This upright carries the left end of a gantry's cross axis, and passes through a slot in the deck as the gantry travels.

Datum: the middle of the foot; heights go up from it.
- Foot: a carriage plate with three M6 screws from below, 32 mm apart front to back.
- Deck slot: 28 mm wide, at height 90 to 92, closed by rubber lips that rub on the post.
- A cross bar meets the inner face at height 76, 2 mm to the rear. It has two M5 threads 9 mm either side of a 4 mm dowel.
- The axis's end plate rests on top at 262. Its tongue, 70 wide, 39 high and 10 thick, hangs flush with the inner face, with M5 threads at 232 and 252, 25 mm either side of centre.
- A junction box on the outer face needs M5 threads at 206, 28 mm forward, and at 254 on centre.
- Loads: 30 N m forward, 20 N sideways at the top. 200 a year.

The post must be slim across the slot and deep along the travel. A flat bar of 6061, 20 x 90 mm, leaves 4 mm on each side in the slot and puts its depth where the 30 N m acts. Its long edges are rounded to 3 mm, as the rubber lips rub on them.

The inner face has a pocket at the top, 10 mm deep and 78 mm wide, which takes the tongue with 4 mm to spare on each side. Screws for the tongue and the cross bar enter from outside and are countersunk, so the box can lie flat. A slip-fit hole takes the bar's dowel. The foot's M6 threads go 13 mm deep.

A 60 x 38 mm window passes through below the deck. Even there the forward load gives only 30,000 / 19,000 = 1.6 MPa. Sideways, 20 N bends a plain bar of this size by about 0.03 mm; the window, close to the foot, leaves only 30 of the 90 mm there and brings the post to about 0.05 mm.

CAD program (OpenSCAD, mm):

```openscad
// Left post.

$fn = 96;

EPS = 0.01;
PITCH = 1.0;  // M6
CLEAR = 5.5;  // M5
SINK = 2.24;  // countersunk head over thread diameter, ISO 10642
DOWEL_SLIP = 4.03;
FLOOR_Z = 73.5;
BLOCK_H = 28;
GANTRY_Y = 343;
POST_W = 20;
POST_D = 90;
POST_TOP = 392;
POST_EDGE_R = 3;
POST_WINDOW_W = 60;
POST_WINDOW_Z = [152, 190];  // under the deck
LAP_H = 40;
LAP_T = 10;
LAP_W = 78;
LAP_SCREWS = [for (y = [-25, 25], z = [POST_TOP - 30, POST_TOP - 10]) [y, z]];
POST_SCREW_YS = [-32, 0, 32];
CROSS_Y = GANTRY_Y + 2;
CROSS_Z = 206;
CROSS_SCREW = 9;
FRAME_T = 20;
FRAME_SKIM = 1.5;
FRAME_Z = FLOOR_Z + FRAME_T;
Y_CARRIAGE_Z = FRAME_Z - FRAME_SKIM + BLOCK_H;
Y_CARRIAGE_T = 10;
POST_Z = Y_CARRIAGE_Z + Y_CARRIAGE_T;
BOX_Z = 360;
BOX_STUDS = [[-28, -24], [0, 24]];  // y and z from the box's middle

height = POST_TOP - POST_Z;
outer = -POST_W / 2;

// Rotations that turn a tool's z axis out of the work
OUT = [0, -90, 0];
DOWN = [180, 0, 0];

module patch(x0, x1, y0, y1, radius) {
    translate([(x0 + x1) / 2, (y0 + y1) / 2])
        offset(r = radius)
            square([x1 - x0 - 2 * radius, y1 - y0 - 2 * radius], center = true);
}

// Extrudes a y-z profile along x
module across(x0, x1) {
    translate([x0, 0, 0])
        rotate([90, 0, 90])
            linear_extrude(x1 - x0)
                children();
}

module drilled(points, out, d, depth) {
    for (p = points)
        translate(p) rotate(out)
            translate([0, 0, -depth])
                cylinder(d = d, h = depth + EPS);
}

module coned(points, out, wide, narrow) {
    sink = (wide - narrow) / 2;
    for (p = points)
        translate(p) rotate(out)
            translate([0, 0, -sink])
                cylinder(r1 = narrow / 2, r2 = wide / 2 + EPS, h = sink + EPS);
}

// Blind threads; the core hole goes three pitches deeper.
module tapped(points, out, m, depth) {
    drilled(points, out, m, depth);
    drilled(points, out, m - PITCH, depth + 3 * PITCH);
}

module countersunk(points, out, m, depth) {
    drilled(points, out, CLEAR, depth);
    coned(points, out, SINK * m, CLEAR);
}

difference() {
    linear_extrude(height)
        patch(-POST_W / 2, POST_W / 2, -POST_D / 2, POST_D / 2, POST_EDGE_R);

    // Window
    across(-POST_W, POST_W)
        patch(-POST_WINDOW_W / 2, POST_WINDOW_W / 2,
              POST_WINDOW_Z[0] - POST_Z, POST_WINDOW_Z[1] - POST_Z, 7.5);

    // Lap
    across(-outer - LAP_T, -outer + EPS)
        patch(-LAP_W / 2, LAP_W / 2, height - LAP_H, height + LAP_H, 7.5);
    countersunk([for (p = LAP_SCREWS) [outer, p[0], p[1] - POST_Z]], OUT, 5, LAP_T + EPS);

    // Cross screws and their dowel
    countersunk([for (s = [-1, 1]) [outer, CROSS_Y - GANTRY_Y + s * CROSS_SCREW, CROSS_Z - POST_Z]],
                OUT, 5, POST_W + EPS);
    drilled([[outer, CROSS_Y - GANTRY_Y, CROSS_Z - POST_Z]], OUT, DOWEL_SLIP, POST_W + EPS);

    // Foot screws
    tapped([for (y = POST_SCREW_YS) [0, y, 0]], DOWN, 6, 13);

    // Box studs
    drilled([for (p = BOX_STUDS) [outer, p[0], BOX_Z + p[1] - POST_Z]], OUT, 5, POST_W + EPS);
}
```
